- The moving block of a ball screw slide. It joins payload, ball nut and guides.
- Datum: the screw's axis at mid-length; plus is toward the tail.
- Nut: 28 x 42 mm, on a 16 mm screw, from -16.8 to +25.2 mm, put in from the tail. A 4 x 4 x 20 mm key on its underside, centred at +4.2 mm, takes 1.3 N m. A 36 x 27 mm plate clamps its tail end with four M3 screws on 28 x 19 mm.
- Guides: four ball bushings, 19 x 28 mm, at x = ±29, centred at -15 and +14 mm. They need oil and a press fit.
- Payload: 20 kg, on a face 16.5 mm above the axis, by M6 screws on 60 x 30 mm.
- At the motor-side stop a fixed 36 x 27 mm plate stands 3.6 mm out toward the carriage. The face behind it has a 19.5 mm recess, 4.5 mm deep, round each guide shaft for the bushings' ends.
- The base is 20 mm below the axis. Between the stops 175.5 mm is free, and 100 mm must remain as travel.
- Thrust 1,470 N. 3,000 a year.

Nut and guides bind unless their bores are parallel, so the block is milled from 6061-T6 with all three bores cut in one set-up. It measures 80 x 50 x 32 mm and clears the base by 4.5 mm.

The nut's bore is 41.8 mm deep, so the nut stands 0.2 mm proud and the plate clamps it against a shoulder. A slot in the underside lets the key in. A pocket of 37 x 28 x 4 mm on the motor side swallows the fixed plate and saves travel.

The bushings press into 18.99 mm bores. A 2.5 mm hole in each side leads oil into the 1 mm gap between each pair.

The corner M6 holes lie over the bushings. They are blind, with 4.7 mm of thread and a 0.8 mm floor, so screws may enter 4.5 mm and take 4 N m. Two deeper M6 holes, 30 mm apart, serve small fixtures.

CAD program (FreeCAD, mm):

```python
"""Carriage. The nut goes in from the tail side (-z) to its shoulder; the bushings are pressed in from both sides with a stepped mandrel."""

import math
import FreeCAD as App
import Part
from FreeCAD import Vector

WIDTH = 80
EDGE = 0.3  # broken edges
LEAD_IN = 0.5  # mouths of the payload holes
PITCH = {2.5: 0.45, 3: 0.5, 5: 0.8, 6: 1.0}
GUIDE_X = 29
RETAINER = (36, 27)
NIP = 0.2
RETAINER_SCREWS = (28, 19)
RETAINER_THREAD = 7.5
RETAINER_DRILL = 9
CARRIAGE, CARRIAGE_HEIGHT, CARRIAGE_Y, TOP = 50, 32, 81, 16.5  # TOP: the payload face above the axis
PAYLOAD_HOLES, MIDDLE_HOLES = (60, 30), 30
PAYLOAD_DEPTHS, MIDDLE_DEPTHS = (4.7, 6.2), (7, 8.5)  # thread and hole
POCKET, POCKET_DEPTH, POCKET_CORNER = (RETAINER[0] + 1, RETAINER[1] + 1), 4, 5  # passes over the fixed plate at the motor-side stop
BUSHING = (12, 19, 28)
BUSHING_SEAT = BUSHING[1] - 0.01
OIL_HOLE, OIL_HEIGHT = 2.5, 6.5  # leads between each pair of bushings
NUT = 28
NUT_LENGTH = 42
NUT_WINDOW = 20
NUT_Y = CARRIAGE_Y + CARRIAGE / 2 + NIP - NUT_LENGTH / 2
KEY = (4, 4, 20)
KEY_WINDOW = (KEY[2] + 1, KEY[0] + 0.05)  # in the carriage's underside
SIDES = (-1, 1)
X_AXIS, Y_AXIS, Z_AXIS = Vector(1, 0, 0), Vector(0, 1, 0), Vector(0, 0, 1)


def turned(profile):
    """A solid of revolution about z from (radius, z) corners."""
    points = [Vector(r, 0, z) for r, z in profile]
    face = Part.Face(Part.makePolygon(points + points[:1]))
    return face.revolve(Vector(0, 0, 0), Z_AXIS, 360)


def bore(d, depth, lead_in=LEAD_IN):
    """A flat-bottomed hole from z = 0 downward, with a chamfered mouth."""
    return turned([(0, 0), (0, -depth), (d / 2, -depth), (d / 2, -lead_in), (d / 2 + lead_in, 0)])


def through_bore(d, length, lead_in):
    """A hole from z = -length / 2 to length / 2, with both mouths chamfered."""
    r, end = d / 2, length / 2
    return turned([(0, -end), (r + lead_in, -end), (r, -end + lead_in), (r, end - lead_in), (r + lead_in, end), (0, end)])


def tapped(d, thread, drill):
    """A blind tapped hole from z = 0 downward: thread, core hole and drill point."""
    core = (d - PITCH[d]) / 2
    point = core / math.tan(math.radians(59))
    return turned([(0, 0), (0, -drill - point), (core, -drill), (core, -thread), (d / 2, -thread), (d / 2, -EDGE), (d / 2 + EDGE, 0)])


def payload_hole(thread, depth):
    """A flat-bottomed M6 from z = 0 downward."""
    core = (6 - PITCH[6]) / 2
    return turned([(0, 0), (0, -depth), (core, -depth), (core, -thread), (3, -thread), (3, -LEAD_IN), (3 + LEAD_IN, 0)])


def rims(part, axis=Z_AXIS):
    """The outlines of a prism's two end faces."""
    faces = sorted(part.Faces, key=lambda face: face.CenterOfMass.dot(axis))
    return faces[0].OuterWire.Edges + faces[-1].OuterWire.Edges


def quarters(x, y):
    return [(x, y), (-y, x), (-x, -y), (y, -x)]


GUIDES = [(side * GUIDE_X, 0) for side in SIDES]
RETAINER_HOLES = [(a * RETAINER_SCREWS[0] / 2, b * RETAINER_SCREWS[1] / 2) for a, b in quarters(1, 1)]


def block_blank(top, height, length, broken):
    """z from -length / 2 to length / 2, its top that far above the axis; the edges of the two faces across broken are chamfered."""
    block = Part.makeBox(WIDTH, height, length, Vector(-WIDTH / 2, top - height, -length / 2))
    return block.makeChamfer(EDGE, rims(block, broken))


def pocket():
    """The rounded recess in the +z face."""
    x, y = POCKET
    box = Part.makeBox(x, y, POCKET_DEPTH, Vector(-x / 2, -y / 2, CARRIAGE / 2 - POCKET_DEPTH))
    corners = [e for e in box.Edges if e.BoundBox.ZLength > POCKET_DEPTH / 2]
    return box.makeFillet(POCKET_CORNER, corners)


def key_window():
    """A slot along z, from the axis down through the underside."""
    length, width = KEY_WINDOW
    r = width / 2
    middle = CARRIAGE_Y - NUT_Y
    low, high = middle - length / 2 + r, middle + length / 2 - r
    a, b = Vector(-r, 0, low), Vector(-r, 0, high)
    c, d = Vector(r, 0, high), Vector(r, 0, low)
    outline = Part.Wire([
        Part.LineSegment(a, b).toShape(),
        Part.Arc(b, Vector(0, 0, high + r), c).toShape(),
        Part.LineSegment(c, d).toShape(),
        Part.Arc(d, Vector(0, 0, low - r), a).toShape(),
    ])
    return Part.Face(outline).extrude(Vector(0, TOP - CARRIAGE_HEIGHT, 0))


part = block_blank(TOP, CARRIAGE_HEIGHT, CARRIAGE, Y_AXIS)

nut_seat = bore(NUT, NUT_LENGTH - NIP, EDGE).rotated(Vector(0, 0, 0), X_AXIS, 180)
part = part.cut(nut_seat.translated(Vector(0, 0, -CARRIAGE / 2)))
part = part.cut(Part.makeCylinder(NUT_WINDOW / 2, CARRIAGE, Vector(0, 0, -CARRIAGE / 2)))

retainer_hole = tapped(3, RETAINER_THREAD, RETAINER_DRILL).rotated(Vector(0, 0, 0), X_AXIS, 180)
for x, y in RETAINER_HOLES:
    part = part.cut(retainer_hole.translated(Vector(x, y, -CARRIAGE / 2)))

guide_bore = through_bore(BUSHING_SEAT, CARRIAGE, EDGE)
for x, y in GUIDES:
    part = part.cut(guide_bore.translated(Vector(x, y, 0)))

part = part.cut(pocket())
part = part.cut(key_window())

corner_hole = payload_hole(*PAYLOAD_DEPTHS).rotated(Vector(0, 0, 0), X_AXIS, -90)
middle_hole = payload_hole(*MIDDLE_DEPTHS).rotated(Vector(0, 0, 0), X_AXIS, -90)
for side in SIDES:
    for end in SIDES:
        part = part.cut(corner_hole.translated(Vector(side * PAYLOAD_HOLES[0] / 2, TOP, end * PAYLOAD_HOLES[1] / 2)))
    part = part.cut(middle_hole.translated(Vector(side * MIDDLE_HOLES / 2, TOP, 0)))

for side in SIDES:
    part = part.cut(Part.makeCylinder(OIL_HOLE / 2, WIDTH / 2 - GUIDE_X, Vector(side * WIDTH / 2, OIL_HEIGHT, 0), Vector(-side, 0, 0)))

result = part.removeSplitter()
Part.show(result)
```
